Two of these grip the mandrel of a blind rivet inside a sliding steel case and pull it with 4 kN, 2 kN each. The datum is the case's mouth, 5.8 mm across. From there its bore widens by 12° a side to 10 mm. The mandrels are 1.5 to 2.8 mm thick.

With the tool open, the jaws must part by themselves, up to 3.2 mm. A nosepiece with a 90° conical tip, 4.8 mm across at most, then reaches 0.6 to 4.1 mm into the mouth, depending on rivet size. From behind, a spring-loaded wedge with faces 30° from square pushes with 20 to 27 N and should help to spread the jaws. The backs are greased, and steel chips and dirt get in. At two per tool, that makes 100,000 a year.

With friction of 0.15 on the greased back, the mandrel must be held by an equivalent friction of tan(12° + 8.5°) = 0.37. Smooth steel would slip, so the groove has twelve sharp saw teeth, 0.3 mm high at 0.7 mm pitch, leaning the way they pull.

Such teeth in a small half cone suit metal injection moulding at 100,000 a year. The steel is 16MnCr5, case-hardened for hard teeth over a tough core, and the back is ground to fit the cone.

The groove's radius is 1.6 mm, wider than the largest mandrel's 1.4. A pair shuts to 1.1 mm, below the thinnest mandrel. The outer radius is 3.9 mm: spread by 1.05 mm it reaches 4.95, just inside the bore's 5 mm radius. A 90° countersink in front takes the nosepiece's tip, and the rear slopes 30° to match the wedge. A narrow flat along the back keeps the jaw from rocking in the cone.

The model, in CadQuery:

```python
"""Jaw."""

from math import radians, tan
import cadquery as cq

CASE_MOUTH = 5.8
CONE = 12
SLOPE = tan(radians(CONE))
JAW_L, JAW_R, JAW_OUT, JAW_SHUT, JAW_PLAY, WEDGE = 13, 3.9, 2.2, 1.1, 0.01, 30
BITE_R, JAW_LIP, TOOTH_PITCH, TOOTH_H, TEETH = 1.6, 2.1, 0.7, 0.3, 12  # the lip is the countersink's rim, from the axis
RIDGE = JAW_L - JAW_OUT - JAW_R * tan(radians(WEDGE))


def turned(profile):
    """A solid about z from its (radius, z) profile."""
    return cq.Workplane("XZ").polyline(profile).close().revolve(360, (0, 0), (0, 1))


def jaw_rear(y):
    """The sloping face that the pusher's wedge bears on, as its z at y."""
    return RIDGE + y * tan(radians(WEDGE))


def jaw_cone(stock=0):
    """(radius, z) at both ends of the jaw's back."""
    front = CASE_MOUTH / 2 - JAW_OUT * SLOPE - JAW_PLAY + stock
    return [(front, -JAW_OUT), (JAW_R, (JAW_R - front) / SLOPE - JAW_OUT)]


def jaw_blank(stock=0):
    """Half a cone on +y, placed as in the case."""
    flat = jaw_cone()[0][0] - 0.08  # a flat, so that it can't rock
    outside = JAW_R + 1
    side = (
        cq.Workplane("YZ")
        .polyline([
            (JAW_PLAY, -JAW_OUT),
            (flat, -JAW_OUT),
            (outside, (outside - flat) / SLOPE - JAW_OUT),
            (outside, jaw_rear(outside)),
            (JAW_PLAY, jaw_rear(JAW_PLAY)),
        ])
        .close()
        .extrude(outside, both=True)
    )
    return turned([(0, -JAW_OUT), *jaw_cone(stock), (JAW_R, JAW_L), (0, JAW_L)]).intersect(side)


stock = 0

# A countersink takes the nosepiece's tip, and the groove has sharp saw teeth that lean the way it pulls
depth, root = JAW_LIP - JAW_SHUT / 2, BITE_R + TOOTH_H
saw = [(r, depth - JAW_OUT + (k + f) * TOOTH_PITCH) for k in range(TEETH) for r, f in ((BITE_R, 0), (root, 0.2))]
groove = turned([(0, -JAW_OUT), (BITE_R + depth, -JAW_OUT), *saw, (root, JAW_L), (0, JAW_L)])

result = jaw_blank(stock).cut(groove.translate((0, JAW_SHUT / 2 - BITE_R, 0)))
```
